Two connector boxes of about 3 kg each, with backs 200 × 166 mm, have to stand beside an injection press, held between the press's base and an iron pedestal above it. Take the base's top as height zero, x to the right as seen from the boxes, and depth toward the viewer from the pedestal's near face: the boxes' backs lie at depth 198 mm, centred on x = 6 at heights 240 and 566 mm, each with M5 threads at ±90 and ±73 mm; the base has M8 threads at x = 0 and 80, depth 170 mm, and the pedestal has M6 threads at x = 0, heights 889 and 907 mm. The pedestal's height varies by ±1.5 mm from press to press, and 300 a year are wanted.

One folded sheet can join the base, the pedestal and both boxes, so this is a single laser-cut blank of 3 mm DC01, bent with a 3 mm inside radius and painted.

- **Panel:** It stands 871 mm high. It is 225 mm wide behind the upper box, 211 mm behind the lower one and 142 mm between and below them. It has four 5.5 mm holes for each box, whose screws go in from behind.
- **Top:** The sheet folds back 198 mm to the pedestal, where a tab 40 mm wide turns up. Its two slots for M6 have 3 mm between their end centres, which takes up the ±1.5 mm.
- **Foot:** A 45 mm flange carries two 9 mm holes for the M8 screws.
- **Stiffness:** The right-hand edge is folded back 45 mm, because a flat 3 mm panel of this height would flex when a plug is pulled.

Relief cuts where folds meet keep the corners from tearing.

The part in CadQuery (millimetres):

```python
"""Upright. Stands on the press's base beside the platen, and is tied to the pedestal.

The base's top is at z = -1228 and the pedestal's near face at y = -252; depth toward the viewer runs along -y.
"""

import math
import cadquery as cq

BOTH = (-1, 1)
DECK_HEIGHT = 1228  # z = 0 over the press's base
PEDESTAL_NEAR = -252
UPRIGHT_Y, UPRIGHT_TOP, UPRIGHT_SHEET = -450, -357, 3
UPRIGHT_X, UPRIGHT_WAIST, UPRIGHT_RETURN, UPRIGHT_TAB = (-111, 114), -28, 45, (40, 54)
UPRIGHT_SLOT = 3  # takes up the pedestal's height over the base
JUNCTION = (200, 166, 92)
JUNCTION_X = 6
JUNCTION_Z = (-662, -988)
JUNCTION_POST = (90, 73, 9)
CLEARANCE = {3: 3.4, 4: 4.5, 5: 5.5, 6: 6.6, 8: 9, 16: 17.5}


def corners(a, b):
    return [(i * a, j * b) for i in BOTH for j in BOTH]


def bend(plane, corner, u, v, length, t):
    """Two walls with a bend between them; u and v are their signed reaches from the sharp outer corner."""
    x, y = corner
    i, j = math.copysign(t, u), math.copysign(t, v)
    return (
        plane.moveTo(x + u, y)
        .lineTo(x + 2 * i, y)
        .tangentArcPoint((x, y + 2 * j), relative=False)
        .lineTo(x, y + v)
        .lineTo(x + i, y + v)
        .lineTo(x + i, y + 2 * j)
        .tangentArcPoint((x + 2 * i, y + j), relative=False)
        .lineTo(x + u, y + j)
        .close()
        .extrude(length)
    )


t, (left, right), low, y = UPRIGHT_SHEET, UPRIGHT_X, -DECK_HEIGHT, UPRIGHT_Y
back, reach = 2.5 * t, JUNCTION[1] / 2 + 2
upper, lower = JUNCTION_Z
edge = [
    (left, upper - reach, 5),
    (UPRIGHT_WAIST, upper - reach, 8),
    (UPRIGHT_WAIST, lower + reach, 8),
    (left + 14, lower + reach, 5),
    (left + 14, lower - reach, 5),
    (UPRIGHT_WAIST, lower - reach, 8),
]

# The flat wall, up to the bends
upright = (
    cq.Workplane("XZ", origin=(0, y, 0))
    .polyline(
        [(left, UPRIGHT_TOP - 2 * t)]
        + [(x, z) for x, z, _ in edge]
        + [(UPRIGHT_WAIST, low + 2 * t), (right - back, low + 2 * t), (right - back, UPRIGHT_TOP - 2 * t)]
    )
    .close()
    .extrude(-t)
)
for x, z, r in edge:
    upright = upright.edges(cq.selectors.NearestToPointSelector((x, y + t / 2, z))).fillet(r)

# Side return, top, tab against the pedestal, and foot
side = bend(
    cq.Workplane("XY", origin=(0, 0, low + back)),
    (right, y), -back, UPRIGHT_RETURN, UPRIGHT_TOP - low - 2 * back, t,
)
top = bend(
    cq.Workplane("YZ", origin=(left, 0, 0)),
    (y, UPRIGHT_TOP), PEDESTAL_NEAR - back - y, -back, right - back - left, t,
)
tab = bend(
    cq.Workplane("YZ", origin=(-UPRIGHT_TAB[0] / 2, 0, 0)),
    (PEDESTAL_NEAR, UPRIGHT_TOP - t), -back, UPRIGHT_TAB[1] - 6 + t, UPRIGHT_TAB[0], t,
)
foot = bend(
    cq.Workplane("YZ", origin=(UPRIGHT_WAIST, 0, 0)),
    (y, low), UPRIGHT_RETURN, back, right - back - UPRIGHT_WAIST, t,
)
upright = upright.union(side).union(top).union(tab).union(foot)

upright_slots = (
    cq.Workplane("XZ", origin=(0, PEDESTAL_NEAR - t, 0))
    .pushPoints([(0, UPRIGHT_TOP + z) for z in (18, 36)])
    .slot2D(UPRIGHT_SLOT + CLEARANCE[6], CLEARANCE[6], 90)
    .extrude(-t)
)
base_holes = (
    cq.Workplane("XY", origin=(0, 0, low))
    .pushPoints([(x, y + 28) for x in (0, 80)])  # for two screws that belong to the press
    .circle(CLEARANCE[8] / 2)
    .extrude(t)
)
junction_holes = (
    cq.Workplane("XZ", origin=(0, y, 0))
    .pushPoints([(JUNCTION_X + i, z + j) for z in JUNCTION_Z for i, j in corners(*JUNCTION_POST[:2])])
    .circle(CLEARANCE[5] / 2)
    .extrude(-t)
)

result = upright.cut(upright_slots).cut(base_holes).cut(junction_holes)
```
